Air at up to 0.6 MPa drives this piston 11.2 mm forward to shut a small gripper, and a spring returns it. Distances run backward from its front face. There it meets an 8 mm rod with an M5 end 7 mm long, a ring magnet of 12 mm outside diameter, and a spring of 14.8 mm outside diameter that pushes with 26 to 35 N. The bore is 16 mm, but widens to 17.2 mm from 10.9 mm back when the piston is at rest, with a lead-in starting at 10.1. At rest the piston's rear touches a 10 mm stop at 14.5 mm, and air enters from the side through a 3 mm hole centred at 13.4 mm. Greased once, it should last a million strokes. The yearly number is 300.

At rest the air must reach the piston's face, yet the seal must stay in the narrow bore. So a skirt 9.5 mm long carries the seal, and a 12 mm boss behind it meets the stop and leaves a ring of space in front of the air hole.

The piston is turned from brass C360, which cuts cleanly and doesn't disturb the magnet's field. The skirt is 15.7 mm across, 0.15 mm clear of the bore all round. A PTFE guide ring in the front groove does the rubbing.

Behind it, an O-ring of 1.8 mm cord lies on a 12.8 mm root. The 1.6 mm gap squeezes it by a tenth, enough to seal with little drag.

The M5 thread is 8.5 mm deep, so the rod seats on its shoulder. A screwdriver slot in the boss serves to tighten it.

CAD program (CadQuery, mm):

```python
"""Gripper piston."""

import cadquery as cq

G18 = 9.73  # G1/8 port, ISO 228
TAP_DRILL = {3: 2.5, 4: 3.3, 5: 4.2, 6: 5, G18: 8.8}
POINT = 0.3  # height of a 118 degree drill point, in diameters
PIN_LEAD = 0.3
COAT_ROOM = 0.03  # by which hard anodising closes a bore
GRIP_BORE = 16 + COAT_ROOM
PUSH_THREAD = 5
PUSH_DRILL = 10  # depth of the drilled hole for the rod's end, without the drill's point
PLUG_D, PLUG_L, PLUG_BOSS_D, PLUG_BOSS, PLUG_TAP, PLUG_SEAL_Z = 15.7, 9.5, 12, 5, 8.5, 6.8  # gripper piston
BAND, BAND_GROOVE, PLUG_BAND_Z = (16, 13, 2.5), 2.65, 2.8  # its guide ring, which keeps the brass off the bore
DRIVER_SLOT = (1.6, 1.5)
SMALL_GROOVE = 2.15
GRIP_SEAL_ROOT = 12.8  # squeezes the sliding ring by a tenth


def turned(points):
    """A solid turned about the z axis, from points (radius, z)."""
    return cq.Workplane("XZ").polyline(points).close().revolve(360, (0, 0, 0), (0, 1, 0))


def tapped(m, depth, drill_depth):
    """A blind thread up from the origin, with its run-out and the drill's point."""
    r, drill = m / 2, TAP_DRILL[m]
    return turned([
        (0, 0),
        (r, 0),
        (r, depth),
        (drill / 2, depth),
        (drill / 2, drill_depth),
        (0, drill_depth + POINT * drill),
    ])


def groove(d, width, z, far):
    """A ring groove between the diameters d and far, about the height z."""
    return cq.Workplane("XY", origin=(0, 0, z - width / 2)).circle(far / 2).circle(d / 2).extrude(width)


def gripper_piston_outline():
    r, boss, top, edge = PLUG_D / 2, PLUG_BOSS_D / 2, PLUG_L + PLUG_BOSS, PIN_LEAD
    return [(r - edge, 0), (r, edge), (r, PLUG_L - edge), (r - edge, PLUG_L), (boss, PLUG_L), (boss, top - edge), (boss - edge, top)]


top = PLUG_L + PLUG_BOSS
slot = cq.Workplane("XY", origin=(0, 0, top)).rect(GRIP_BORE, DRIVER_SLOT[0]).extrude(-DRIVER_SLOT[1])  # for a screwdriver

result = (
    turned([(0, 0), *gripper_piston_outline(), (0, top)])
    .cut(groove(GRIP_SEAL_ROOT, SMALL_GROOVE, PLUG_SEAL_Z, GRIP_BORE))
    .cut(groove(BAND[1], BAND_GROOVE, PLUG_BAND_Z, GRIP_BORE))
    .cut(tapped(PUSH_THREAD, PLUG_TAP, PUSH_DRILL))
    .cut(slot)
)
```
